- A moving cover over a slot in a sheet on top of a spray chamber. The slot is 1,090 × 195 mm. Datum: its centre; u along it, v back.
- The cover travels ±300 mm in u with a tool carrier, and lies on a slippery liner on the slotted sheet, which ends at u ±600.
- Three quills of Ø70 pass through at u −200, 0 and 200, v −52.5. Their rubber wipers button into Ø78 holes in 2 mm sheet.
- The carrier's flat underside, u ±295, rests on the cover from v 58.5 to 107.5, with M6 threads at u ±120, v 84.5.
- Nothing supports the cover beyond the slotted sheet's ends. The chamber's fixed roof lies 5 mm under the cover's underside there, beams cross 32 mm over that underside, and posts stand at u ±1,158.
- Spray from below.
- 20 a year.

To keep the slot shut at both ends of travel, the strip must reach 545 + 300 = 845 mm each way. I make it 1,700 mm long, which leaves 5 mm over. At 225 mm wide it overlaps the slot by 15 on each side.

It is 2 mm 304, as the wipers ask, cut by laser with three Ø78 holes and two for the screws.

The ends are the difficulty: at full travel one sticks out 550 mm past the slotted sheet. A flat strip would droop there by more than 10 mm if it were free to, and so would drag on the roof 5 mm below. With both long edges folded up by 25 mm, the section's stiffness rises from 150 to about 16,000 mm⁴ and the droop stays under 0.5 mm. The rear fold still clears the carrier by 3 mm. Both folds pass 7 mm under the beams, and at full travel the ends stop 8 mm short of the posts.

The part in CadQuery (millimetres):

```python
"""Slot strip. The sheet that travels with the carrier and shuts the slot but for the three quills; with its edges folded up, its ends sag less than 0.5.
The slot's centre is at X 0, Y 402.5, with u along X and v along Y; the strip's underside is at Z 1608."""

import cadquery as cq

SKIN = 2
STATION_R = 350
X_TRAVEL = 600
TOOL_US = (-200, 0, 200)
BLOCK_TOP = 31
CARRIER_Z0 = 1610

SLIDE_FRONT = 55
PLATE_T = 20
Z_SCREW_V = STATION_R + SLIDE_FRONT + PLATE_T + BLOCK_TOP
STRIP_SCREWS = [(u, Z_SCREW_V + 31) for u in (-120, 120)]
COVER_V0 = STATION_R - 70
WIPER_HOLE = 78

front, back, z, half = COVER_V0 + 10, COVER_V0 + 235, CARRIER_Z0 - SKIN, X_TRAVEL + TOOL_US[2] + 50

inside = (
    cq.Workplane("XY", origin=(0, (front + back) / 2, z + SKIN))
    .box(2 * half, back - front - 2 * SKIN, 25 - SKIN, centered=(True, True, False))
    .edges("|X and <Z")
    .fillet(SKIN)
)

result = (
    cq.Workplane("XY", origin=(0, (front + back) / 2, z))
    .box(2 * half, back - front, 25, centered=(True, True, False))
    .edges("|X and <Z")
    .fillet(2 * SKIN)
    .cut(inside)
    .copyWorkplane(cq.Workplane("XY", origin=(0, 0, z)))
    .pushPoints([(u, STATION_R) for u in TOOL_US])
    .circle(WIPER_HOLE / 2)
    .cutBlind(SKIN)
    .copyWorkplane(cq.Workplane("XY", origin=(0, 0, z)))
    .pushPoints(STRIP_SCREWS)
    .circle(6.6 / 2)
    .cutBlind(SKIN)
)
```
